Builders drag loaded wheelbarrows backwards over concrete. The feet are thin steel tube and would soon grind through, so each needs something underneath that wears first.

What it has to suit:
- the foot is a U-shaped bend in a 32 mm tube with a 1.5 mm wall, and the underside of the bend has a radius of 101 mm;
- each foot presses on the ground with up to 525 N;
- the contact point wanders along the bend as the ground slopes, by up to 15° either way;
- it is welded to the frame and painted with it, then lives in grit and water;
- two per barrow, 100,000 a year, at very little cost.

This piece only has to be there and be thick enough. Mild steel S235 welds easily and carries no bending worth the name, because the tube backs it. At 2 mm it puts more metal under the foot than the tube's own 1.5 mm wall.

I curve a 16 mm wide strip along the bend. Its inner radius is 105 against the foot's 101, so it touches in the middle and stands only about 0.1 mm off where the curve ends. The curve covers 30°, which is the wander asked for, and a straight 4 mm tip follows at each end. Being half as wide as the tube, it leaves its long edges about 2 mm off the round surface, where a weld can reach.

A press tool crops and curves it in one run. It is symmetrical, so it can't be fitted the wrong way round.

The part in FreeCAD (millimetres):

```python
"""Shoe. Symmetric about x, and curved about the origin."""

import math

import FreeCAD as App
import Part
from FreeCAD import Vector

SHOE_T, SHOE_W, SHOE_R, SHOE_ANGLE, SHOE_TIP = 2, 16, 105, 30, 4

cos = math.cos(math.radians(SHOE_ANGLE / 2))
sin = math.sin(math.radians(SHOE_ANGLE / 2))

# Inner and outer radii, and the ends of the straight tips tangent to them
r_in, r_out = SHOE_R, SHOE_R + SHOE_T
x_in, y_in = r_in * cos - SHOE_TIP * sin, r_in * sin + SHOE_TIP * cos
x_out, y_out = r_out * cos - SHOE_TIP * sin, r_out * sin + SHOE_TIP * cos

z = -SHOE_W / 2
in_1, in_2 = Vector(x_in, -y_in, z), Vector(r_in * cos, -r_in * sin, z)
in_3, in_4 = Vector(r_in * cos, r_in * sin, z), Vector(x_in, y_in, z)
out_1, out_2 = Vector(x_out, -y_out, z), Vector(r_out * cos, -r_out * sin, z)
out_3, out_4 = Vector(r_out * cos, r_out * sin, z), Vector(x_out, y_out, z)

profile = Part.Wire([
    Part.LineSegment(in_1, in_2).toShape(),
    Part.Arc(in_2, Vector(r_in, 0, z), in_3).toShape(),
    Part.LineSegment(in_3, in_4).toShape(),
    Part.LineSegment(in_4, out_4).toShape(),
    Part.LineSegment(out_4, out_3).toShape(),
    Part.Arc(out_3, Vector(r_out, 0, z), out_2).toShape(),
    Part.LineSegment(out_2, out_1).toShape(),
    Part.LineSegment(out_1, in_1).toShape(),
])

result = Part.Face(profile).extrude(Vector(0, 0, SHOE_W))
Part.show(result)
```
